This cover hides the lower front of a couch's elbow, from the elbow's upright axis to where the forearm comes out. Sizes in mm: x from that axis toward the wrist, z from the forearm's axis.

- It must come off while the elbow's drive, Ø420, stays in place below.
- Four posts with M5 threads end at (71, ±313) and (218, ±284), z = −83.
- Two more posts, for a panel outside, pass through toward (274, ±280), z = −30. They are hexagons, 12.8 across the corners, and are screwed in from outside once this cover is on. That panel's inner face lies 327.3 from the axis.
- Neighbours: a rear cover from x = 0, an upper cover from z = 0, a round forearm sleeve of Ø344 that begins at x = 440, and a neck ring, Ø538 inside, at z = −190. The ring is in two halves that meet at x = 0; the front one is glued to this cover and comes off with it.
- It is wiped with disinfectant, bumped now and then, and must not feed a fire.

Four a year.

Four covers a year call for a cheap tool, so the band is vacuum-formed from ABS V0 to a wall of about 3, then trimmed, drilled and painted. Forming about doubles the sheet's area, so the sheet must be 6 thick to begin with. All walls lean by 1.5° to leave the tool, and the lower edge is rounded by 42, so the sheet doesn't tear thin at a corner.

The shape starts as a drum of radius 326, which leaves 1.3 to the outside panel. Its flanks close in by 11° toward the wrist and run into a half barrel round the forearm. The barrel ends at x = 480, overlaps the sleeve by 40 and keeps 1 off it.

A collar 16 high enters the neck ring and locates it. Because the band and its half of the neck ring stop at the elbow's axis, they can be pulled away forward from the drive, which a closed ring could not. The outside panel and its two posts must come off first. Four 5.5 holes take the screws. Two of 17 let the panel's posts pass without touching.

CAD program (CadQuery, mm):

```python
"""Front lower band, drawn upside down, as it is formed: z runs down from the forearm's axis, x toward the wrist."""

import math
import cadquery as cq

DRAFT = 1.5
SHELL = 3
LEAN = math.tan(math.radians(DRAFT))
NECK_R = 272
ROOT_R, ROOT_TAPER, ROOT_NOSE = 326, 11, 480
ROOT_DOWN = 190
ROOT_BARREL = 175
ROOT_EDGE = 42
ROOT_LIP, CREASE = 16, 2  # height of the collar that enters the neck ring, and the rounding at its root
SLEEVE_R = 172
PARTING = 1
CLEAR = {3: 3.4, 4: 4.5, 5: 5.5, 6: 6.6, 8: 9, 10: 11, 12: 13.5, 14: 15.5, 16: 17.5}
ROOT_POST = 105
PANEL_POST = 110
HOUSING_R = ROOT_R - SHELL - ROOT_POST - 0.1
ROOT_POST_Z, PANEL_POST_Z = 80, -30


def sin(a):
    return math.sin(math.radians(a))


def cos(a):
    return math.cos(math.radians(a))


def tan(a):
    return math.tan(math.radians(a))


def polar(r, a):
    return r * cos(a), r * sin(a)


def drill(body, spots, by, d, depth):
    """Holes of this depth, from a height above the spots down."""
    for s in spots:
        body = body.cut(cq.Workplane(s).workplane(offset=by - depth).circle(d / 2).extrude(depth + 0.5))
    return body


def flank(r, x):
    """Half width at x of the elbow's plan, whose flanks leave a circle of radius r."""
    return r / cos(ROOT_TAPER) - x * tan(ROOT_TAPER)


def egg(plane, r, front):
    """The elbow's plan: round behind, with flanks that close in toward the forearm."""
    x, y = polar(r, 90 - ROOT_TAPER)
    return (
        plane.moveTo(x, y)
        .threePointArc((-r, 0), (x, -y))
        .lineTo(front, -flank(r, front))
        .lineTo(front, flank(r, front))
        .close()
    )


def root_body(height, lip, inset=0.0, past=0.0):
    """Half of the elbow's frame, from its parting up: a drum that ends in a barrel round the forearm, with a collar of radius lip."""
    top, nose, r = height - inset, ROOT_NOSE - inset - 4, ROOT_R - inset + past * LEAN
    side = (
        cq.Workplane("XZ", origin=(0, ROOT_R + 20, 0))
        .polyline([(-ROOT_R - 20, -past), (nose + past * LEAN, -past), (nose - top * LEAN, top), (-ROOT_R - 20, top)])
        .close()
        .extrude(2 * (ROOT_R + 20))
        .faces(">Z")
        .edges(">X")
        .fillet(ROOT_BARREL - inset)
    )
    root = (
        egg(cq.Workplane("XY", origin=(0, 0, -past)), r, ROOT_NOSE + 40)
        .extrude(height + past + 10, taper=DRAFT)
        .intersect(side)
    )

    def rim(e):
        """Edges round the flanks, without the bottom and the upright lines where the flanks leave the round back."""
        upright = e.geomType() == "LINE" and e.BoundingBox().zlen > 100
        return e.Center().z > 1 - past and not upright

    root = root.edges().filter(rim).fillet(ROOT_EDGE - inset)
    sleeve = arch(cq.Workplane("YZ", origin=(ROOT_R / 2, 0, 0)), SLEEVE_R + SHELL + 1 - inset, past).extrude(
        ROOT_NOSE - ROOT_R / 2 + past
    )
    collar = cq.Solid.makeCone(
        lip - inset + 10 * LEAN,
        lip - inset - (ROOT_LIP + past) * LEAN,
        ROOT_LIP + past + 10,
        pnt=cq.Vector(0, 0, height - 10),
    )
    return (
        root.union(sleeve)
        .union(cq.Workplane(obj=collar))
        .edges("%CIRCLE")
        .filter(lambda e: abs(e.Center().z - top) < 0.1 and e.radius() < lip + 1)
        .fillet(CREASE + inset)
    )


def arch(plane, r, past=0.0):
    """Half a circle on straight feet that lean by the draft, and run on past the parting."""
    x, y = polar(r, DRAFT)
    foot = x + (y + past) * LEAN
    return (
        plane.moveTo(x, y)
        .threePointArc((0, r), (-x, y))
        .lineTo(-foot, -past)
        .lineTo(foot, -past)
        .close()
    )


PAST = 20  # how far a forming tool runs on past the trimmed edges


def wall_spots(r, z, along, lean=LEAN):
    """On the elbow's plan: at these distances along each flank."""
    spots = []
    for side in (1, -1):
        a = side * (90 - ROOT_TAPER)
        for s in along:
            point = cq.Vector(*polar(r - abs(z) * LEAN, a), z) + cq.Vector(*polar(side * s, a - 90), 0)
            spots.append(cq.Plane(origin=point, normal=(*polar(1, a), lean)))
    return spots


NECK_LIP = NECK_R - SHELL - CREASE - 0.3

band = root_body(ROOT_DOWN, NECK_LIP).cut(root_body(ROOT_DOWN, NECK_LIP, SHELL, PAST))

# one quarter of the elbow, clear of both partings
band = band.intersect(
    cq.Workplane("XY")
    .box(ROOT_NOSE + 20, 2 * ROOT_R + 40, ROOT_DOWN + ROOT_LIP + 20, centered=(False, True, False))
    .translate((PARTING / 2, 0, PARTING / 2))
)

band = drill(band, wall_spots(HOUSING_R, ROOT_POST_Z, (10, 160)), ROOT_POST + SHELL, CLEAR[5], SHELL + 1)
band = drill(band, wall_spots(HOUSING_R + 0.1, -PANEL_POST_Z, (215,), 0), PANEL_POST, 17, 7)

result = band
```
